Half of the 24 teeth in a thruster's ring motor carry a coil of this winding direction. Datum: motor axis, the tooth along +x, z from the middle of the core.
- Tooth: 3.2 mm wide. With its end plates it reaches z ±12.03. The slot paper is 0.15 mm thick.
- Radial room: x 47.65 to 51.95 mm. The next teeth stand 15 degrees away and carry coils too.
- Ten turns, 12.5 A while the coil conducts, cooled through resin and core by the sea.
- Both ends must come out on the upper side, near the slot's floor, where wires run on to other coils at radius 52.4 mm.
- The resin ends at z ±21.5 and must cover the copper by at least 3 mm.
- 3,600 a year.

The radial room of 4.3 mm takes four wires of 1.0 mm over the enamel, so ten turns lie in layers of four, four and two. The first layer runs inward, the second outward, and the last two turns stay near the slot's floor. Both ends therefore finish close to the connecting wires, and the narrow inner part of the slot stays open for the needle.

Bare wire of 0.9 mm has 0.636 mm², so 12.5 A means 20 A/mm². With 0.65 m of wire the coil makes 12.5² × 0.018 = 2.8 W, acceptable only with the sea as a cooler.

The end turns are round and rest on the end plates' edges. On the upper side each layer climbs 1 mm higher; the highest copper is at about z 18, with 3.5 mm of resin over it.

Soft enamelled copper is needle-wound directly on the tooth, so there is no bobbin to take up slot room.

The part in FreeCAD (millimetres):

```python
"""Stator coil."""

import FreeCAD as App
import Part
from FreeCAD import Vector

WIRE_D, WIRE_PITCH, LAYER_TURNS = 0.9, 1, (4, 4, 2)  # the pitch is the wire over its enamel
COIL_X, COIL_Y, COIL_Z = 48.2, 2.3, 11.2  # the turn nearest the bore, the first layer, and where the end turns begin
LAYER_LIFT = 0.5  # where the wire climbs from layer to layer
START_Z, FINISH_Z = 12.2, 15.5


def coil_legs():
    """The legs of a coil in the order of winding: x, y and the z at which each turns. The layers run in, out and in again."""
    rows = [COIL_X + k * WIRE_PITCH for k in range(LAYER_TURNS[0])]
    turns = [(x, layer) for layer, count in enumerate(LAYER_TURNS) for x in rows[::1 if layer % 2 else -1][:count]]
    tops = [COIL_Z + LAYER_LIFT * (a + b) for (_, a), (_, b) in zip(turns, turns[1:])] + [FINISH_Z]
    return [(x, way * (COIL_Y + layer * WIRE_PITCH), z) for (x, layer), top in zip(turns, tops) for way, z in ((1, -COIL_Z), (-1, top))]


def make_coil():
    legs, z = coil_legs(), START_Z
    edges = []
    for (x, y, turn), following in zip(legs, [*legs[1:], None]):
        end = Vector(x, y, turn)
        edges.append(Part.LineSegment(Vector(x, y, z), end).toShape())
        if following:
            beyond = Vector(following[0], following[1], turn)
            radius = end.distanceToPoint(beyond) / 2
            crown = (end + beyond) * 0.5 + Vector(0, 0, radius if turn > z else -radius)
            edges.append(Part.Arc(end, crown, beyond).toShape())
        z = turn
    profile = Part.Wire([Part.makeCircle(WIRE_D / 2, Vector(legs[0][0], legs[0][1], START_Z))])
    return Part.Wire(edges).makePipeShell([profile], True, False)


result = make_coil()
Part.show(result)
```
